At the front of a robot's forearm this piece joins a tube behind it to the reducer that turns the wrist. Its rear joint face is the datum. There the neighbour offers a spigot 170 mm across and 6 mm long, sixteen M10 threads on a 210 mm circle in a 230 mm flange, and a diamond pin at the top, 100 mm from the axis, whose 8 mm head stands out 10 mm. The reducer bolts on 492 mm ahead: it has a 200 mm spigot that reaches back 30 mm, a 256 mm case and twenty-four M8 screws on a 236 mm circle. A 60 mm shaft turns along the middle. The rear joint sees about 7.5 kN m of bending at rest and up to 5 kN m of twist. Hose water and dust are usual. A hose clamp sits on top, 317 mm ahead. Production is 60 a year.

Two round joints of different size set the shape: a tube that opens into a bell. The tube is 188 mm outside with a 160 mm bore, and 7.5 kN m gives 7,500,000 / 310,000 = 24 MPa in it. The bell is 260 mm across, which leaves a 30 mm rim round the reducer's seat for the M8 threads.

Ductile iron cast in sand gives the flare for nothing; cutting it from solid would waste most of the bar. The core follows the flare, but the wall still grows from 14 mm in the tube to 33 mm in the bell as cast. The bell sets last, so the foundry has to feed it with a riser.

Only the joints are machined. The rear has a 170 mm recess, 7 mm deep, and a turned land for the screws' heads. The front has a 200 mm seat, 32 mm deep. A boss on top can be drilled and tapped for the hose clamp, and a small dot on the bell marks the wrist's zero.

The part in CadQuery (millimetres):

```python
"""Front tube. The origin is on the elbow's axis and x runs forward: the rear joint face is at x = 691, and the tube's axis at z = 230."""

import cadquery as cq

RISE = 230
STOCK = 3  # on cast faces that are machined
SPOT = 1.5  # depth of the spot face under a screw's head on cast skin
POINT = 0.3

BARREL_BORE = 160
SPLIT_2, J4_X = 691, 1183  # flange faces along the forearm
FLANGE_D, FOREARM_D, FOREARM_PILOT, BELL_D, J4_SPIGOT = 230, 188, 170, 260, 200
GRIP = 18 - SPOT
SPIGOT_L = 6


def turned(profile):
    """A profile of (x, radius) revolved about the tube's axis."""
    return cq.Workplane("XY", origin=(0, 0, RISE)).polyline(profile).close().revolve(360, (0, 0, 0), (1, 0, 0))


def corner(x, r):
    """Picks the round edge of radius r at x."""
    return lambda e: e.geomType() == "CIRCLE" and abs(e.Center().x - x) < 0.01 and abs(e.radius() - r) < 0.01


# The outside, with the seat for the screws' heads on the back of the rear flange
land_x, land_r = SPLIT_2 + GRIP, FOREARM_D / 2 + 2.5
body = (
    turned([
        (SPLIT_2, 0), (SPLIT_2, FLANGE_D / 2), (land_x, FLANGE_D / 2), (land_x, land_r),
        (land_x + SPOT, land_r), (land_x + SPOT, FOREARM_D / 2), (1084, FOREARM_D / 2),
        (1136, BELL_D / 2), (J4_X, BELL_D / 2), (J4_X, 0),
    ])
    .edges().filter(corner(land_x + SPOT, FOREARM_D / 2)).fillet(2)
    .edges().filter(corner(1084, FOREARM_D / 2)).fillet(30)
    .edges().filter(corner(1136, BELL_D / 2)).fillet(24)
)

# The boss for a tool hose's clamp
boss = (
    cq.Workplane("XZ", origin=(1008, 0, RISE))
    .polyline([(0, 85), (12, 85), (10, 112), (0, 112)]).close()
    .revolve(360, (0, 0, 0), (0, 1, 0))
    .edges(">Z").fillet(2)
)

# The room inside, with a seat and its lead-in at each end
room_r = J4_SPIGOT / 2 - STOCK
room = (
    turned([
        (SPLIT_2, 0), (SPLIT_2, FOREARM_PILOT / 2 + 1), (SPLIT_2 + 1, FOREARM_PILOT / 2),
        (SPLIT_2 + SPIGOT_L + 1, FOREARM_PILOT / 2), (SPLIT_2 + SPIGOT_L + 1, BARREL_BORE / 2),
        (1092, BARREL_BORE / 2), (1130, room_r), (J4_X - 32, room_r), (J4_X - 32, J4_SPIGOT / 2),
        (J4_X - 1, J4_SPIGOT / 2), (J4_X, J4_SPIGOT / 2 + 1), (J4_X, 0),
    ])
    .edges().filter(corner(1092, BARREL_BORE / 2)).fillet(40)
    .edges().filter(corner(1130, room_r)).fillet(20)
)

# Rear flange: clearance holes for M10 and a reamed hole for the dowel
rear_holes = (
    cq.Workplane("YZ", origin=(SPLIT_2, 0, RISE))
    .polarArray(210 / 2, 11.25, 360, 16).circle(11 / 2).extrude(GRIP)
)
dowel_hole = (
    cq.Workplane("XZ", origin=(SPLIT_2, 0, RISE + 100))
    .polyline([(0, 0), (0, 4), (11, 4), (11, 3.9), (11 + POINT * 7.8, 0)]).close()
    .revolve(360, (0, 0, 0), (1, 0, 0))
)

# Front face: M8 threads, and their tap drill beyond
front_face = cq.Workplane("YZ", origin=(J4_X, 0, RISE))
threads = front_face.polarArray(236 / 2, 7.5, 360, 24).circle(8 / 2).extrude(-21)
tap_drills = front_face.polarArray(236 / 2, 7.5, 360, 24).circle(6.8 / 2).extrude(-(21 + 3 * 1.25))

# Witness dot. The two either side of a joint line up at its zero, which tells the motor's turn; the encoder gives the rest
zero_mark = (
    cq.Workplane("XY", origin=(J4_X - 10, BELL_D / 2, RISE))
    .polyline([(0, 0), (2, 0), (2, -1), (0, -1 - POINT * 4)]).close()
    .revolve(360, (0, 0, 0), (0, 1, 0))
)

result = (
    body.union(boss)
    .cut(room)
    .cut(rear_holes)
    .cut(dowel_hole)
    .cut(threads)
    .cut(tap_drills)
    .cut(zero_mark)
)
```
